A drone stands tail down on legs at its wingtips, which bend toward the belly. Each tip is a hollow shell in two halves; this is the left one's inner half, on the inside of the bend.

Datum: x outboard from the wing's end face, y toward the back from the chord plane, z from the tail.

- Wing end: z 224 to 453, 21.7 mm thick. A spigot projects 7 mm into the tip, 1.3 mm under the flush surface.
- Leg socket: mouth at x 36.5, y -151, z 159. Its axis leans 19.5 degrees toward the belly going down, and its rim lies 34 mm up that axis. Inside the tip, its sleeve and two cheeks run on to 56 mm, 11.4 mm across, and are bonded to both halves.
- The outer half meets this one along the leading and trailing edges.
- Landing: 50 N along z at the foot, 215 mm from the chord plane.
- Sun and rain.
- 1,500 a year.

The tip works as a closed tube that carries the leg's force back to the wing. 50 N x 215 mm twists it by 10.8 N m. Around some 3,200 mm2 of section and through a 1.1 mm wall, that is about 1.5 MPa of shear. Stress is no issue, so the wall follows from the spigot: 1.1 mm leaves 0.2 mm for glue.

The mid-surface turns through a quarter circle of 28 mm radius, which is tighter still on this inner face. Formed sheet would thin unevenly there, so I mould it in ASA, which weathers well. Both runs lie at 45 degrees to the middle of the bend; a mould that opens along that line frees both.

The aerofoil flattens toward the leg, to meet the socket. The edges at wing and socket are trimmed to leave joints of 0.3 mm, so that neither holds the shell off its seat.

At the tip's far end, y -160, the two halves together are still 5.4 mm deep, measured the way the mould opens, and their walls fill only 2.8 mm of that. Plain halves would leave a slot of 2.6 mm open to the rain there, from the socket's rim up to the leading edge, some 30 mm. So this half has a lip along that end, 1.1 mm thick at its top. The outer half's wall leans two to one there, and a flat lip would touch it only at a corner. This one is bevelled to match, 2.2 mm high outside and 3.3 mm inside, which leaves 0.15 mm for glue. At the lip's two ends the gaps grow to as much as 1.3 mm, so this joint takes a gap-filling glue.

CAD program (build123d, mm):

```python
"""Left wingtip inner skin.

The origin lies at the brief's x 36.5, y 0, z 0, where the planes of the two runs would cross. Z is the brief's z; X and Y are turned by 45 degrees:
X runs inboard and toward the back, Y outboard and toward the back."""

import math
from bisect import bisect
from functools import cache
from build123d import *

AEROFOIL = [(-1, -7, 0), (0, 0, 0), (0.04, 0.28, 0.2), (0.15, 0.7, 0.62), (0.3, 0.95, 0.95), (0.42, 1, 1), (0.7, 0.68, 0.62), (1, 0.23, 0)]  # share of the way to the hinge, thickness squared, camber
THICKEST = 0.42
ROOT_X, CHORD_Y, HINGE_Z, PANEL_SPAN = 129, 3, 232, 419
CAMBER = 3
DIHEDRAL = 2
INCIDENCE = 1
EDGE_WEDGE = 0.3
BOND = 0.15
REACH = 200
BAND_W = 12
TIP_WALL = 1.1
BEND_X, BEND_R = 467.5, 28
WINGTIP_ROWS = [  # along the bend's tangent: leading edge, trailing edge, thickness
    (-42, 456, 229, 22), (-26, 453, 231, 21.6), (-18, 450, 237, 21), (-10, 442, 243, 20), (0, 429, 243, 19), (12, 412, 238, 17.5), (25, 393, 229, 16.5), (38, 372, 218, 15.5), (52, 349, 206, 15), (67, 324, 194, 14.5),
    (80, 302, 181, 14), (91, 283, 170, 14), (101, 265, 160, 14), (107, 253, 154, 14), (111, 241, 150, 14), (114, 226, 147, 14)]
WINGTIP_STATIONS = [-40, -34, -28, -23, -18, -13, -8, -2, 4, 10, 16, 23, 31, 41, 53, 65, 77, 88, 96, 102, 106, 108.5, 111, 113]
LEG_AT = (BEND_X, -151, -73)
LEG_SPLAY = 19.5
SOCKET_ROWS = [(0, 10.4, -5.2, 5.2), (9, 15, -9, 10), (21, 16, -15, 19), (34, 16.4, -21.5, 29)]  # height, width, outer edge, inner edge
BELLY = -1
BACK = 1


def tan(degrees):
    return math.tan(math.radians(degrees))


def curve(rows, column=1):
    """A smooth function through a column of a table, that never overshoots it and runs on straight."""
    xs, ys = [r[0] for r in rows], [r[column] for r in rows]
    rates = [(d - c) / (b - a) for a, b, c, d in zip(xs, xs[1:], ys, ys[1:])]
    slopes = [rates[0], *(2 * p * q / (p + q) if p * q > 0 else 0 for p, q in zip(rates, rates[1:])), rates[-1]]

    def at(x):
        if not xs[0] < x < xs[-1]:
            k = 0 if x <= xs[0] else -1
            return ys[k] + slopes[k] * (x - xs[k])
        k = bisect(xs, x) - 1
        h = xs[k + 1] - xs[k]
        t = (x - xs[k]) / h
        return (1 + 2 * t) * (1 - t) ** 2 * ys[k] + t * (1 - t) ** 2 * h * slopes[k] + t * t * (3 - 2 * t) * ys[k + 1] + t * t * (t - 1) * h * slopes[k + 1]
    return at


def larger(a, b, blend):
    """The larger of two values, with a fillet where they come within blend of each other."""
    return max(a, b) + max(blend - abs(a - b), 0) ** 3 / (6 * blend * blend)


def ramp(x, start, end):
    t = min(max((x - start) / (end - start), 0), 1)
    return t * t * (3 - 2 * t)


def root(square):
    return math.copysign(math.sqrt(abs(square)), square)


def crossing(f, inside, outside):
    """Where f changes sign between two values."""
    for _ in range(40):
        middle = (inside + outside) / 2
        inside, outside = (middle, outside) if (f(middle) > 0) == (f(inside) > 0) else (inside, middle)
    return inside


def wedge(half, distance, edge, slope=EDGE_WEDGE):
    """A half thickness that is brought down to a thin edge."""
    return -larger(-half, -edge - slope * distance, min(0.2 * abs(distance), 6) + 0.01)


class Skin:
    """A streamlined body, lofted through chordwise sections at stations along X. Each runs along Z from front(x) to back(x); section(x, z) gives its middle and its half thickness along Y."""

    def __init__(self, stations, section, front, back, points=32, steepest=10, land=0.55):
        self.stations, self.section, self.front, self.back, self.points, self.steepest, self.land = stations, section, front, back, points, steepest, land

    def spot(self, x, share, side):
        z = self.front(x) + (self.back(x) - self.front(x)) * (1 - math.cos(2.4 * share)) / (1 - math.cos(2.4))
        middle, half = self.section(x, z)
        return Vector(x, middle + (math.copysign(half, side * share) if share else 0), z)

    @cache
    def profile(self, x, side, depth):
        """One side of a section, depth under the surface, from the leading edge back."""
        points = []
        for share in (k / self.points for k in range(self.points + 1)):
            out = Vector(side, 0, 0).cross(self.spot(x, min(share + 0.004, 1), side) - self.spot(x, share - 0.004, side)).normalized()
            sweep = (self.spot(x + 0.5, share, side) - self.spot(x - 0.5, share, side)).dot(out)
            points.append(self.spot(x, share, side) - out * depth * math.hypot(1, min(abs(sweep), self.steepest)))
        points[-1] = self.spot(x, 1, side) - Vector(0, side * depth * math.hypot(1, min(abs(sweep), self.steepest)), 0)  # the trailing edge is cut square
        for k in range(1, 6):  # the inside of a sharp nose fills up
            points[k] = Vector(x, points[0].Y + side * max(side * (points[k].Y - points[0].Y), 0.12 * k), min(points[k].Z, points[k - 1].Z - 0.03 * k)) if depth > 0 else points[k]
        return points

    def surface(self, x, z, side):
        middle, half = self.section(x, z)
        return middle + side * max(half, 0)

    @staticmethod
    def spline(points, side, way):
        ends = [Vector(0, side * abs(points[1].Y - points[0].Y), 0), points[-1] - points[-2]]
        return Edge.make_spline(points[::way], [end * way for end in ends[::way]], parameters=list(range(len(points))), scale=False)

    @cache
    def shell(self, side, outer, inner):
        """The layer of one side between two depths. An outside layer ends in a small trimmed land at the leading edge."""
        def section(x):
            a, b = self.profile(x, side, outer), self.profile(x, side, inner)
            face, nose = self.spline(a, side, 1), [b[0], a[0]]
            if outer == 0:
                corner = self.spot(x, self.land / self.points, side)
                face, nose = Edge.make_spline([corner, *a[1:]], parameters=[self.land, *range(1, len(a))]), [b[0], Vector(x, a[0].Y, corner.Z), corner]
            return Wire([face, Edge.make_line(a[-1], b[-1]), self.spline(b, side, -1), *(Edge.make_line(*ends) for ends in zip(nose, nose[1:]))])
        return Solid.make_loft([section(x) for x in self.stations])

    @cache
    def solid(self, depth=0):
        """All that lies deeper than depth."""
        def kept_apart(x, side):
            points = self.profile(x, side, depth)
            middles = [self.section(x, p.Z)[0] for p in points]
            return [Vector(x, m + side * larger(side * (p.Y - m), 0.2, 0.6), p.Z) if depth > 0 and k > self.points / 2 else p for k, (p, m) in enumerate(zip(points, middles))]
        pairs = [(kept_apart(x, BELLY), kept_apart(x, BACK)) for x in self.stations]
        return Solid.make_loft([Wire([self.spline(a, BELLY, -1), self.spline(b, BACK, 1), Edge.make_line(b[-1], a[-1])]) for a, b in pairs])


fullness = curve(AEROFOIL)
arch = curve(AEROFOIL, 2)


def camber_line(z, share):
    return (z - HINGE_Z) * tan(INCIDENCE) + CAMBER * arch(min(max(share, 0), 1))


wingtip_front, wingtip_back, wingtip_thick = (curve(WINGTIP_ROWS, k) for k in (1, 2, 3))


def wingtip_section(x, z):
    """The aerofoil carried round a quarter bend, seen square to the middle of the bend. It flattens toward the leg."""
    def height(offset):
        radius = BEND_R + offset
        return (math.sqrt(radius ** 2 - x ** 2) if abs(x) < radius / math.sqrt(2) else radius * math.sqrt(2) - abs(x)) - BEND_R * math.sqrt(2)
    share, flat, edge = (wingtip_front(x) - z) / (wingtip_front(x) - min(wingtip_back(x), HINGE_Z)), ramp(x, 0, 70), TIP_WALL + 0.1
    half = wingtip_thick(x) / 2 * root((1 - flat) * fullness(share) + flat * fullness(min(share, THICKEST)))
    half = wedge(wedge(half, z - wingtip_back(x), edge), WINGTIP_STATIONS[-1] + 1 - x, edge, 0.7)
    middle = camber_line(z, share) * (1 - ramp(x, -8, 50))
    return (height(middle + half) + height(middle - half)) / 2, (height(middle + half) - height(middle - half)) / 2


WINGTIP = Skin(WINGTIP_STATIONS, wingtip_section, wingtip_front, wingtip_back, 24, 1.2, 0.8)


def wing_frame(side):
    return Pos(side * ROOT_X, CHORD_Y, HINGE_Z) * Rot(0, 0, side * DIHEDRAL)


def wingtip_frame(side):
    return wing_frame(side) * Pos(side * BEND_X, 0, -HINGE_Z) * Rot(0, 0, -side * 45)


def leg_frame(side):
    return wing_frame(side) * Pos(side * LEG_AT[0], *LEG_AT[1:]) * Rot(-LEG_SPLAY, 0, 0)


def outline(points, radius=0):
    """A polygon that faces up, whichever way its points run."""
    area = sum(a[0] * b[1] - b[0] * a[1] for a, b in zip(points, points[1:] + points[:1]))
    with BuildSketch() as plan:
        Polygon(*points[::1 if area > 0 else -1], align=None)
        if radius:
            fillet(plan.vertices(), radius)
    return plan.sketch


def trimmed(shell, plan):
    with BuildPart() as part:
        add(shell)
        extrude(Plane.XZ * plan, amount=REACH, both=True, mode=Mode.INTERSECT)
    return part.part


def end_lip():
    """Closes the slot between the halves at the tip's far end. Its top is bevelled along the outer half's wall, which leans two to one."""
    end, nose = WINGTIP_STATIONS[-1], WINGTIP.spot(WINGTIP_STATIONS[-1], 0, BELLY)
    inner, outer = (WINGTIP.profile(end, side, TIP_WALL)[WINGTIP.points // 2].Y for side in (BELLY, BACK))
    foot, top = inner - TIP_WALL / 2, outer - BOND * math.hypot(1, 2)
    section = outline([(end, foot), (end, top), (end - TIP_WALL / 2, top + TIP_WALL), (end - TIP_WALL, top + TIP_WALL), (end - 1.1 * TIP_WALL, foot)])  # thicker at its foot, to leave the mould
    with BuildPart() as lip:
        extrude(Pos(0, 0, nose.Z - 45) * section, amount=44)  # from below the socket's rim, where it is trimmed with the shell, into this half's leading edge
        with Locations((end, nose.Y - BOND, nose.Z - 2.4)):  # clear of the outer half's leading edge
            Box(4 * TIP_WALL, REACH, REACH, align=(Align.CENTER, Align.MIN, Align.MIN), mode=Mode.SUBTRACT)
    return lip.part


@cache
def wingtip_skin(side):
    """Trimmed to the wing's end (the band) and to the leg socket. BACK is the outer side."""
    to_wing, to_leg = (frame.inverse() * wingtip_frame(1) for frame in (wing_frame(1), leg_frame(1)))
    def seen(place, x, z, depth):
        middle, half = wingtip_section(x, z + 1.3 * depth * ramp(z, 350, 440))
        return (place * Pos(x, middle + side * max(half - depth * math.sqrt(2), 0), z)).position
    def at_band(z):
        return crossing(lambda x: min(seen(to_wing, x, z, d).X for d in (0, TIP_WALL)) - PANEL_SPAN - BAND_W - 2 * BOND, -38, -10), z
    def at_socket(x):
        return x, crossing(lambda z: min(seen(to_leg, x, z, d).Z for d in (0, TIP_WALL)) - SOCKET_ROWS[-1][0] - 2 * BOND, 150, 230)
    band = [at_band(z) for z in (460, 454, 451.5, 450.5, 448, 444, 436, 424, 408, 385, 360, 330, 300, 275, 255, 243, 235, 231, 222)]
    socket = [at_socket(x) for x in (72, 78, 84, 90, 96, 102, 107, 110, 113, 116)]
    return trimmed([WINGTIP.shell(side, 0, TIP_WALL), *([end_lip()] if side == BELLY else [])], outline(band + [(0, 150)] + socket + [(socket[-1][0], band[0][1])]))


part = wingtip_skin(BELLY)

result = mirror(part, Plane.YZ)
```
